Under the drone's deck, a 2 mm aluminium plate, each landing leg needs a seat. The leg comes up from below, leaning 24° inward as it rises, and is fitted blind.

Its end is a 20 mm tube with a cone on it, 10 mm long, down to an 11 mm flat with an M4 thread. That flat stops 14.5 mm short of the deck's underside, measured on the leg's axis. One M4 x 16 cap screw, head 7 mm, is put in from above along the same axis and must pull the leg up. The deck can be drilled as you need, and its top is within reach. There is 28 mm free all round the axis.

Hard landings bring 350 N along the leg and 330 N across it. Pull at take-off may reach 320 N. We need 200 a year.

Most of this part is round about the leg's axis, so it is turned from 28 mm 6061 bar. A mill then cuts the top face at 24°, to lie flat under the deck, and the holes in it.

The bore is 20.3 mm and 28 deep. It takes the 10 mm cone and 18 mm of the tube itself, which carries the side load. Its mouth is opened by 2 mm all round to catch a leg that comes up off line. The 3.8 mm wall stands the side load.

A 4 mm web closes the bore. The leg's flat end bears on its underside, and the screw's head on top, in a 7.6 mm counterbore that runs out through the slanted face.

Two M4 threads, 8 mm deep, sit 8 mm either side of the axis, along the level line of the slanted face. They keep 2.2 mm of metal to the counterbore.

The part in build123d (millimetres):

```python
"""Leg socket. On the leg's axis, its slanted face through the origin."""

from math import cos, radians
from build123d import *

PITCH = {3: 0.5, 4: 0.7}
CLEAR = {3: 3.4, 4: 4.5}
LEAD_IN = 0.5
RIM_Z = 645
DECK_GAP = 3.6
DECK_Z = RIM_Z + DECK_GAP
LEG_L = 668
SPLAY = 24
FOAM_D = 32
SKID_Z = FOAM_D / 2
SOCKET_D, SOCKET_BORE, SOCKET_DEPTH, SOCKET_SCREW_X, SOCKET_THREAD = 28, 20.3, 28, 8, 8
SOCKET_MOUTH, SOCKET_WEB, LEG_SCREW_ROOM = 2, 4, 7.6
LEG_PLUG_NOSE = 10
LEG_RUN = (DECK_Z - SKID_Z) / cos(radians(SPLAY))
UP = (Align.CENTER, Align.CENTER, Align.MIN)
DOWN = (Align.CENTER, Align.CENTER, Align.MAX)
FLIP = Rot(180, 0, 0)


def sink(d, depth):
    Cylinder(d / 2, depth, align=DOWN, mode=Mode.SUBTRACT)


def pilot_depth(d, depth):
    return depth + 3 * PITCH[d]


def tapped(d, depth):
    sink(d, depth)
    sink(d - PITCH[d], pilot_depth(d, depth))


def lead_in(d, size=LEAD_IN):
    Cone(d / 2, d / 2 + size, size, align=DOWN, mode=Mode.SUBTRACT)


SOCKET_FLOOR = LEG_L + LEG_PLUG_NOSE - LEG_RUN
SOCKET_FACE = Rot(SPLAY, 0, 0)

with BuildPart() as socket:
    with Locations((0, 0, SOCKET_FLOOR - SOCKET_DEPTH)):
        Cylinder(SOCKET_D / 2, 2 * SOCKET_DEPTH, align=UP)
    chamfer(socket.edges().sort_by(Axis.Z)[0], LEAD_IN)
    split(bisect_by=Plane(SOCKET_FACE), keep=Keep.BOTTOM)
    with Locations(Pos(0, 0, SOCKET_FLOOR - SOCKET_DEPTH) * FLIP):
        sink(SOCKET_BORE, SOCKET_DEPTH)
        lead_in(SOCKET_BORE, SOCKET_MOUTH)
    Hole(CLEAR[4] / 2)
    with Locations(Pos(0, 0, SOCKET_FLOOR + SOCKET_WEB) * FLIP):
        sink(LEG_SCREW_ROOM, SOCKET_DEPTH)
    with Locations(*[SOCKET_FACE * Pos(x, 0, 0) for x in (-SOCKET_SCREW_X, SOCKET_SCREW_X)]):
        tapped(4, SOCKET_THREAD)

result = socket.part
```
